This piece closes a QSFP+ cable plug from below. Measure from the centre of the plug's tip: x across, y rearward, z up from the underside. Sizes in mm.
- Cage: 18.35 wide, underside z 0 to y 52.4; behind that at most 1.6 lower, ending by y 72.4. A sprung flap at each side catches a shoulder of the plug at y 33.8 and holds it against a 90 N pull on the cable.
- Upper shell: seam z 2.9. Teeth at its side walls start at y 9.5, tops at z 4.05, with free space above to z 5.3 and back to y 10.4. Its card ribs reach down to z 2.45 at y 15, outer faces x ±8.3. Tapped M2 holes at x ±6.5, y 63.3.
- Card: 16.4 wide, underside z 2.25, from y 1.7 to 28.
- Release slider: toes 0.5 thick at x ±7.8, y 33.9 to 35.3, down to z 0.3. They travel 1.8 back and must stop there, drawing the plug out with 30 N. Behind them its arms, 0.5 thick, step out to x ±8.75 and run past the rear end; their undersides are at z 1.5 to y 38.4, z 2.1 to y 49.3, z 4.3 to y 52.7, then z 1.3. At y 51.7 a lug on each arm, z 2.1 to 3.7, reaches in to x ±6.75.
- Slider springs: 1.6 diameter, at x ±7.5, z 3.2, from y 51.95 to 58.75, behind the lugs.
- Cables: four of 4.2 diameter, two by two, from y 60 back, centre z 5.1, wound with 0.3 of copper tape at y 60.5 to 65.5. Their pairs run loose from there to the card.
- Cable boot: flange 12 x 10.8, y 66.2 to 68.4, centre z 5.1. Its body, 10.2 square, runs on out of the rear.
- 100,000 a year; no fitting at assembly.

No screw fits beside the card, so the front is held by hooks and only the rear by screws. The piece is cast in zinc and nickel plated.

Each hook is what remains of the side wall outside the card's bay, about 0.7 mm wide. It reaches 0.75 mm over the upper shell's tooth, and a 0.25 mm relief ahead of it lets the shell swing in at 4°. The bay's walls stand about 0.05 mm off the upper shell's ribs, which centres the piece without fitting.

The card lies on a ledge at z 2.25. The toe slots end at y 37.1, giving 1.8 mm of travel. At 15 N per toe, 0.5 x 1.1 mm of contact carries 27 MPa.

The flange reaches z −0.3, below the cage line, so the underside drops to z −1.4 at the rear and leaves 0.9 mm under the groove. Countersinks keep the screw heads just inside that face.

CAD program (CadQuery, mm):

```python
"""QSFP lower shell."""

import cadquery as cq

DRAFT, CORNER, EDGE, PLAY, ROOM = 2, 0.5, 0.3, 0.05, 0.15  # PLAY in joints, ROOM beside what slides
Q_STROKE = 1.8
SPRING_FITTED = 6.8
SPRING_SEAT = 1.8
CABLE_D = 4.2
WRAP_T, SQUEEZE, SADDLE_RELIEF = 0.3, 0.1, 0.2  # copper tape over the folded braid: each shell presses it in, and it bulges sideways
TAPE_T = WRAP_T - SQUEEZE  # drawn as squeezed, without the bulge
SCREW_RIM = 0.3  # of the ISO 7046 heads, which are 1.0 (M1.6) and 1.2 (M2) high
Q_W = 18.35
Q_STOP = 4.2
Q_SHOULDER = 33.8
Q_CARD_W, Q_CARD_Y, Q_CARD_Z = 16.4, 1.7, 2.25
Q_LEAD = 0.4  # chamfer of the shoulders: a cage flap that is lifted so near to the side slides off
Q_CARD_END = 28
Q_END, Q_BOTTOM, Q_SEAM, Q_ROOF, Q_AXIS = 71.4, -1.4, 2.9, 5.3, 5.1
Q_BULGE_Y = (53.8, 55.4)
Q_POST_Y, Q_GUARD_W, Q_GUARD_T = 7.6, 13.8, 0.65
Q_HOOK_Y, Q_HOOK_END, Q_HOOK_Z = 9.5, 10.4, 4.1  # the lower shell hooks over a tooth of the upper one, and is swung shut about it
Q_SWING_ROOM = 0.25
Q_SCREW_X = 6.5
Q_SCREW_Y = 63.3
Q_SCREW_D = 2
Q_SCREW_HEAD = 3.8
Q_ROOMS = [(7.1, 5.2, 30, 0.8), (6.3, 5.2, 25, 0.8), (6.8, 22, 49, 0.8), (5.9, 45, 61, 0.8),
           (5.9, 55.6, 61, -0.4), (6.3, 66, 68.6, -0.5)]  # half width, from, to, floor
Q_BUNDLE = 2 * CABLE_D
Q_BUNDLE_R = CABLE_D / 2
Q_BUNDLE_Y = 60
Q_BOOT = 10.2
Q_BOOT_R = 3
Q_FLANGE = (66.2, 68.4)
Q_T = 0.5
Q_ARM_X = 8.75
Q_DIP_X = 7.8
Q_ARM_TOP = 7.3
Q_EAR_END = 38.4
Q_LUG_Y = 51.7
Q_LUG_ROOT = 52.7
Q_TAIL_END = 77
Q_TOE_END = 35.3
Q_TOE_LEAD = 0.25
Q_LUG_Z = (2.1, 3.7)
Q_SPRING_X = 7.5
Q_SPRING_Y = Q_LUG_Y + Q_T / 2
Q_SPRING_Z = Q_SEAM + 0.3
Q_PLAY = 0.1  # at each side of the slider
Q_ARM_SEAT, Q_DIP_SEAT, Q_ARM_ROOF = Q_ARM_X - Q_T / 2 - Q_PLAY, Q_DIP_X - Q_T / 2 - PLAY, Q_ARM_TOP + Q_PLAY
Q_CHANNELS = [(Q_ARM_SEAT, Q_SHOULDER, Q_TAIL_END, 2.0, Q_ARM_ROOF), (Q_ARM_SEAT, Q_LUG_ROOT - 0.2, Q_TAIL_END, 1.2, Q_ARM_ROOF),
              (Q_DIP_SEAT, Q_SHOULDER, Q_EAR_END + Q_STROKE, 1.4, Q_SEAM)]  # floor, y and z from, to


def prism(outline, half):
    """A side outline (y, z) extruded by half to each side."""
    return cq.Workplane("YZ", origin=(-half, 0, 0)).polyline(outline).close().extrude(2 * half)


def block(x0, x1, y0, y1, z0, z1):
    return cq.Workplane("XY", origin=(x0, y0, z0)).box(x1 - x0, y1 - y0, z1 - z0, centered=False)


def pocket(half, y0, y1, mouth, floor, r=CORNER, saddle=False, draft=DRAFT):
    """A cored room, drafted from its mouth to its floor. A saddle is rounded along y only."""
    room = cq.Workplane("XY").rect(2 * half, y1 - y0).extrude(mouth - floor, taper=draft)
    if r:
        room = room.edges("|Y and >Z" if saddle else "not <Z").fillet(r)
    return room.rotate((0, 0, 0), (1, 0, 0), 180).translate((0, (y0 + y1) / 2, mouth))


def screw_seat(d, head):
    """Clearance hole and countersink that leave an ISO 7046 head just inside the bottom face."""
    bore, rim, deep = d / 2 + 0.2, head / 2 + 0.15, SCREW_RIM + PLAY - 0.15
    return (
        cq.Workplane("XZ", origin=(Q_SCREW_X, Q_SCREW_Y, Q_BOTTOM))
        .polyline([(0, 0), (rim, 0), (rim, deep), (bore, deep + rim - bore), (bore, 4 * d), (0, 4 * d)])
        .close()
        .revolve(360, (0, 0, 0), (0, 1, 0))
    )


def q_channels():
    """For the slider's arms; their ends are the latch shoulders and the slider's stops."""
    lead = [(Q_W / 2 - Q_LEAD, Q_SHOULDER), (Q_W / 2 + Q_LEAD, Q_SHOULDER - 4 * Q_LEAD), (Q_W / 2 + Q_LEAD, Q_SHOULDER)]
    floor = Q_CHANNELS[-1][3]
    return [*[block(x, Q_W, *rest) for x, *rest in Q_CHANNELS],
            cq.Workplane("XY", origin=(0, 0, floor)).polyline(lead).close().extrude(Q_ARM_ROOF - floor)]


def q_toe_slot():
    """Both walls lead the toe in; the rear end is the slider's stop."""
    inner, outer, ledge, lead = Q_DIP_SEAT, Q_DIP_X + Q_T / 2 + Q_PLAY, Q_CHANNELS[-1][3], Q_TOE_LEAD
    return (
        cq.Workplane("XZ", origin=(0, Q_SHOULDER, 0))
        .polyline([(inner, -1), (outer, -1), (outer, ledge - 1.5 * lead), (outer + lead, ledge), (outer + lead, Q_SEAM),
                   (inner - lead, Q_SEAM), (inner, Q_SEAM - 1.5 * lead)])
        .close()
        .extrude(-(Q_TOE_END + Q_STROKE - Q_SHOULDER))
    )


def q_rooms():
    """The rooms, and the saddles for tape and boot"""
    return [*[pocket(half, y0, y1, Q_SEAM, floor) for half, y0, y1, floor in Q_ROOMS],
            pocket(Q_BUNDLE / 2 + TAPE_T + SADDLE_RELIEF, Q_BUNDLE_Y, Q_FLANGE[1], Q_AXIS, Q_AXIS - (Q_BUNDLE / 2 + TAPE_T), Q_BUNDLE_R + TAPE_T, True),
            pocket(Q_BOOT / 2 + 0.2, Q_FLANGE[0] + 1, Q_END + 1, Q_AXIS, Q_AXIS - Q_BOOT / 2, Q_BOOT_R, True)]


neck, end, top = Q_HOOK_Y - ROOM, Q_HOOK_END - ROOM, Q_ROOF - PLAY
hook = [(neck, Q_SEAM), (neck, Q_HOOK_Z), (end, Q_HOOK_Z), (end, top), (Q_POST_Y + 0.2, top - Q_SWING_ROOM)]
shell = (
    prism([(Q_POST_Y, 0), (Q_BULGE_Y[0], 0), (Q_BULGE_Y[1], Q_BOTTOM), (Q_END, Q_BOTTOM), (Q_END - 0.1, Q_SEAM), *hook], Q_W / 2)
    .edges(cq.selectors.NearestToPointSelector((0, end, Q_HOOK_Z))).fillet(EDGE)
    .edges(cq.selectors.NearestToPointSelector((0, end, top))).fillet(CORNER)
    .edges("not |X").filter(lambda e: e.Center().z < 0.01).fillet(EDGE)
)

# Guard under the card
shell = shell.union(block(-Q_GUARD_W / 2, Q_GUARD_W / 2, Q_CARD_Y, Q_POST_Y + 1, 0, Q_GUARD_T))

# Rooms, the card's ledge
for room in q_rooms():
    shell = shell.cut(room)
shell = shell.cut(pocket(Q_CARD_W / 2 + 0.25, Q_STOP, Q_CARD_END + 1, Q_ROOF, Q_CARD_Z, 0))
shell = shell.cut(prism([(Q_POST_Y, Q_CARD_Z - Q_SWING_ROOM), (Q_HOOK_END, Q_CARD_Z), (Q_POST_Y, Q_CARD_Z)], Q_CARD_W / 2 + 2 * PLAY))

# Channels, spring seats, slots of the slider's toes, screw holes
spring_seat = block(Q_SPRING_X - SPRING_SEAT / 2, Q_W, Q_LUG_Y - 0.5, Q_SPRING_Y + SPRING_FITTED + ROOM,
                    Q_LUG_Z[0] - Q_PLAY, Q_SPRING_Z + SPRING_SEAT / 2)
for side in [*q_channels(), spring_seat, q_toe_slot(), screw_seat(Q_SCREW_D, Q_SCREW_HEAD)]:
    shell = shell.cut(side).cut(side.mirror("YZ", (0, 0, 0)))

result = shell
```
